A telescope mount's gear case is open at the front, where a 130 mm hub turns in it and carries the next assembly only 4.5 mm above the case's rim; the opening must be covered against dust and dew, yet opened without taking that assembly off. From the hub's axis, the rim follows a 155 mm radius and, on one side, a box 200 mm wide that ends 219.5 mm out, with an end face 110 mm wide and corners bevelled back by 25 mm. M3 threads stand on both sides of its centre line at 150.75 mm radius, 62, 110 and 157 degrees from the box's direction, and at 215.25 mm out, 40 mm to the side. It carries no load, and 120 cases a year need covering.

A one-piece lid would be trapped round the hub, so it is split along the case's centre line. Each half slides out sideways under the next assembly. The outline is symmetrical about that line, so one part turned over makes the other half: two a case, 240 a year from one drawing. The holes are plain 3.4 mm for the same reason, with no countersinks to face the wrong way.

Height is the limit. A 1.5 mm sheet with button heads 1.65 mm high leaves 1.35 mm under the moving parts. The halves meet with a 0.3 mm gap, and the 131.5 mm opening clears the hub by about 0.8 mm. That keeps off coarse dust and most drips but is no seal: fine dust, and dew that runs down the sloping lid, can still enter by these gaps. So the lid as drawn misses the need. Aluminium tape must close the joint between the halves, and a greased felt ring, 2 mm thick, 129 mm in bore and split like the lid, must be glued on top round the opening, where it touches the hub. The sheet has 3 mm free above it, so the felt clears the moving parts by 1 mm, and each half still slides out once the tape is peeled off.

Flat 6061-T6, laser-cut and thinly anodised, needs no other work before felt and tape go on at assembly. Four screws hold each half.

CAD program (CadQuery, mm):

```python
"""RA lid."""

from math import cos, radians, sin, sqrt
import cadquery as cq

CLEARANCE = {3: 3.4, 4: 4.5, 5: 5.5, 6: 6.6, 8: 9, 10: 11, 16: 18}
MODULE = 1
WORM_D = 16
WHEEL_D, CASE_R = 290, 155
LID_T = 1.5
BOX_W = 200
BOX_TOP = 67.5
BOX_CROWN = 110
BOX_BEVEL = 25
LID_ANGLES, LID_INSET, LID_END_SCREWS = (62, 110, 157), 4.25, 40
HUB_D = 130


def polar(r, angle, centre=(0, 0)):
    return centre[0] + r * cos(radians(angle)), centre[1] + r * sin(radians(angle))


worm_x = WHEEL_D / 2 - MODULE + WORM_D / 2
top, half, crown = worm_x + BOX_TOP, BOX_W / 2, BOX_CROWN / 2

# The corners of the box's end, from one side round to the other
box_corners = [(top - BOX_BEVEL, -half), (top, -crown), (top, crown), (top - BOX_BEVEL, half)]

box = (
    cq.Workplane("XY")
    .polyline([(0, -half), *box_corners, (0, half)])
    .close()
    .extrude(LID_T)
    .edges("|Z and (not <X)")
    .fillet(12)
)

# The hollows where the box's sides meet the round case
hollow_x = sqrt(CASE_R**2 - half**2)
case = (
    cq.Workplane("XY")
    .circle(CASE_R)
    .extrude(LID_T)
    .union(box)
    .edges("|Z")
    .filter(lambda e: abs(e.Center().x - hollow_x) < 0.1)
    .fillet(12)
)

lid_screws = [polar(CASE_R - LID_INSET, a) for a in LID_ANGLES] + [(top - LID_INSET, LID_END_SCREWS)]

# The lid covers one half of the case, 0.15 short of the middle
half_space = cq.Workplane("XY").box(600, 300, 10, centered=(True, False, True)).translate((0, 0.15, 0))

lid = (
    case.intersect(half_space)
    .cut(cq.Workplane("XY").circle((HUB_D + 1.5) / 2).extrude(LID_T))
    .cut(cq.Workplane("XY").pushPoints(lid_screws).circle(CLEARANCE[3] / 2).extrude(LID_T))
)

result = lid
```
